- Stiff base of a bench seat: carries the cushion, holds the cover's edge and bolts to the frame.
- Finished seat: 354 × 284 mm with 30 mm corners. Datum: the middle of its end next to the backrest.
- Frame: two 25 mm wide cross tubes, 73 and 261 mm from the datum, each with M8 screws from below, 90 mm either side of centre.
- Threaded inserts go in from above: barrel 9.8 mm across and 9.5 mm long.
- Cover: two layers, each 1 mm, lie outside the foam all round. The inner one ends 7 mm above the board, and the outer one runs on down past it. A 1 mm flap is turned under and reaches 20 mm in from the finished edge. It is held by fixings with 8 mm legs. They also hold a 1 mm fabric backing, which covers the underside and lies between board and frame.
- The seat must bolt down solid, not on the flap.
- 3,000 N through the foam. 20,000 a year.

The fixings and inserts want a material that takes both, which points to plywood. At 12 mm it is 2.5 mm thicker than the insert's barrel is long, so the screw can pull the insert tight before the barrel reaches the frame.

Strength follows. All 3,000 N on a line midway between the tubes, 188 mm apart, gives 0.14 kN·m, or 21 MPa across the 280 mm width. Spread by the foam, it is far less.

The outline is 350 × 280 mm with 28 mm corners, flush with the foam, which leaves 2 mm all round for the cover. Underneath, the rim is rebated 1 mm deep and 19 mm wide. The flap lies in it, 1 mm short of the thick middle, so the middle takes the clamping. The rim is still 11 mm thick, more than the 8 mm legs.

The four insert holes are 10 mm. A router cuts the outline and the rebate.

The model, in OpenSCAD:

```openscad
// Seat board. The origin is at the datum, level with the underside of the backing, 1 mm below the board.

$fn = 96;

CORNER = 30;
SKIN = 1;
BOARD = 12;
WRAP = 20;
TEE_HOLE = 10;  // for the barrel of an M8 tee nut
SEAT_END = 728;
SEAT_SCREWS = [467, 655];
SEAT_SCREW_Y = 90;
BOARD_Z = SKIN;
RIM_Z = 2 * SKIN;
SEAT_LENGTH = 354;
SEAT_WIDTH = 284;

// The seat's rounded outline, drawn in by inset and extruded up from z.
module panel(inset, z, thickness) {
    translate([SEAT_LENGTH / 2, 0, z])
        linear_extrude(thickness)
            offset(r = CORNER - inset)
                square([SEAT_LENGTH - 2 * CORNER, SEAT_WIDTH - 2 * CORNER], center = true);
}

module outline() {
    panel(2 * SKIN, RIM_Z, BOARD_Z + BOARD - RIM_Z);
}

module middle() {
    panel(WRAP + SKIN, BOARD_Z, BOARD);
}

module holes() {
    for (x = SEAT_SCREWS, y = [-SEAT_SCREW_Y, SEAT_SCREW_Y])
        translate([SEAT_END - x, y, 0])
            cylinder(d = TEE_HOLE, h = BOARD_Z + BOARD + SKIN);
}

module board() {
    difference() {
        union() {
            middle();
            outline();
        }
        holes();
    }
}

board();
```
